A quadcopter lands on the ends of its motor arms, and this part protects them. It carries about 10 N standing and much more in a hard landing on stones or concrete.

Datum: the motor's axis at ground level, x outward, in mm. The arm is 6 thick and its underside is 6.5 above ground. Its end has these corners (x, y, radius): (−14.5, 7, 2), (−6.4, 14.9, 14), (9.8, 14.9, 36), (22, 11.5, 0.6), (21.8, 9.9, 0.6), (14.7, 4.7, 6), (14.7, −6.1, 14), (6.1, −14.7, 14), (−6.1, −14.7, 13), (−14.5, −7, 2). From there it runs inward, 14 wide.

Four M3 motor screws with heads 5.7 across and 1.65 high come up through this part at (±6.72, ±6.72). Each has a steel sleeve, 4.5 outside and 1.2 long, against the arm's underside. The screws must stay tight. 20,000 a year.

A hard foot would pass the blow on to the arm, so I mould it in TPU. It is a cup: a rim about 1.5 mm thick wraps the arm's edge up to its top face, and the body tapers to a small sole about 11.6 mm wide.

TPU creeps under a screw head. The floor at each screw is therefore 1.2 mm thick, the same as the steel sleeve in its 4.5 mm hole, and the sleeve takes the clamp. Counterbores of 6.1 mm keep the heads at least 3.6 mm off the ground.

A tapered core 9 mm across and 4.3 mm deep, under the arm, takes out the middle of a thick lump that would sink as it cools. It leaves 2.2 mm of sole. Between the screws, the TPU round the core is still about 5.5 mm thick and can sink there. That marks the surface but doesn't loosen the screws, since the sleeves take their clamp.

The arm leaves through a mouth 14 mm wide at the bottom. Its edges lean 4 degrees, so the mould halves shut against each other at an angle and don't scrape.

The part in FreeCAD (millimetres):

```python
"""Foot B."""

import math
import FreeCAD as App
import Part
from FreeCAD import Vector

ARM_W, ARM_T = 14, 6
PLATE_T = 3
Z_BOTTOM = 3.5
Z_ARM = Z_BOTTOM + PLATE_T
Z_MIDDLE = Z_ARM + ARM_T
MOTOR_CIRCLE = 19  # motor standard, four M3 on a 19 circle
ARM_PAD = [(-14.5, -ARM_W / 2, 2), (-6.4, -14.9, 14), (9.8, -14.9, 36), (22, -11.5, 0.6), (21.8, -9.9, 0.6), (14.7, -4.7, 6),
           (14.7, 6.1, 14), (6.1, 14.7, 14), (-6.1, 14.7, 13), (-14.5, ARM_W / 2, 2)]
FOOT_RIM = [(-16, -8.2, 1), (-7, -16.4, 15), (10, -16.4, 37), (23.6, -12.6, 1.2), (23.2, -9, 1.2), (16.2, -4, 5),
            (16.2, 6.7, 15), (6.7, 16.2, 15), (-6.7, 16.2, 14), (-16, 8.2, 1)]
SOLE = [(-5.6, -2.6, 3), (-2.4, -5.8, 3), (2.6, -5.8, 3), (5.6, -3.4, 1), (5.8, -2.2, 1), (5.7, -0.6, 3),
        (5.8, 2.4, 3), (2.4, 5.8, 3), (-2.4, 5.8, 3), (-5.6, 2.6, 3)]
FOOT_EDGE, FOOT_SEAT, FOOT_COUNTERBORE = 5.6, 5.3, 6.1
LIMITER_D = 4.5  # steel sleeves take the motor screws' clamp past the soft foot
FOOT_CORE = (9, 4.3)  # coring under the arm
SHUT_OFF = 4  # degrees: the edges of the foot's mouth lean, so that the mould's halves shut at an angle there
QUARTERS = ((1, -1), (-1, -1), (-1, 1), (1, 1))  # front left, front right, rear right, rear left


def outline(corners):
    """A face in XY inside the corners (x, y, radius)."""
    points, turns = [Vector(c[0], c[1], 0) for c in corners], []
    for k, p in enumerate(points):
        back, on = (points[k - 1] - p).normalize(), (points[(k + 1) % len(points)] - p).normalize()
        half, r = back.getAngle(on) / 2, corners[k][2] if len(corners[k]) > 2 else 0
        if r:
            middle = p + (back + on).normalize() * (r / math.sin(half) - r)
            turns.append((p + back * (r / math.tan(half)), middle, p + on * (r / math.tan(half))))
        else:
            turns.append((p,))
    edges = []
    for turn, following in zip(turns, turns[1:] + turns[:1]):
        if len(turn) > 1:
            edges.append(Part.Arc(*turn).toShape())
        if (turn[-1] - following[0]).Length > 1e-5:
            edges.append(Part.LineSegment(turn[-1], following[0]).toShape())
    return Part.Face(Part.Wire(edges))


def four(*points):
    return [(sx * x, sy * y) for x, y in points for sx, sy in QUARTERS]


MOTOR_SCREWS = four((MOTOR_CIRCLE / 2 / math.sqrt(2),) * 2)


def arm_outline():
    """The arm's outer end in plan, running straight out past the foot."""
    return outline(ARM_PAD + [(-40, ARM_W / 2), (-40, -ARM_W / 2)])


def foot_mouth():
    """The gap in the rim through which the arm leaves the foot."""
    w, flare = ARM_W / 2, ARM_T * math.tan(math.radians(SHUT_OFF))
    corners = [(-w, Z_ARM), (w, Z_ARM), (w + flare, Z_MIDDLE), (-w - flare, Z_MIDDLE)]
    return Part.Face(Part.makePolygon([Vector(0, y, z) for y, z in corners + corners[:1]]))


hand = -1

rim = outline(FOOT_RIM).translated(Vector(0, 0, FOOT_EDGE))
bumper = Part.makeLoft([outline(SOLE).OuterWire, rim.OuterWire], True, True)
bumper = bumper.fuse(rim.extrude(Vector(0, 0, Z_MIDDLE - FOOT_EDGE))).removeSplitter()
bumper = bumper.cut(arm_outline().translated(Vector(0, 0, Z_ARM)).extrude(Vector(0, 0, ARM_T)))
bumper = bumper.cut(foot_mouth().extrude(Vector(-40, 0, 0)))
bumper = bumper.cut(Part.makeCone(FOOT_CORE[0] / 2 - 0.5, FOOT_CORE[0] / 2, FOOT_CORE[1], Vector(0, 0, Z_ARM - FOOT_CORE[1])))
for x, y in MOTOR_SCREWS:
    bumper = bumper.cut(Part.makeCylinder(LIMITER_D / 2, Z_MIDDLE, Vector(x, y, 0)))
    bumper = bumper.cut(Part.makeCylinder(FOOT_COUNTERBORE / 2, FOOT_SEAT, Vector(x, y, 0)))
bumper = bumper.removeSplitter()
if hand < 0:
    bumper = bumper.mirror(Vector(0, 0, 0), Vector(0, 1, 0))

result = bumper
Part.show(result)
```
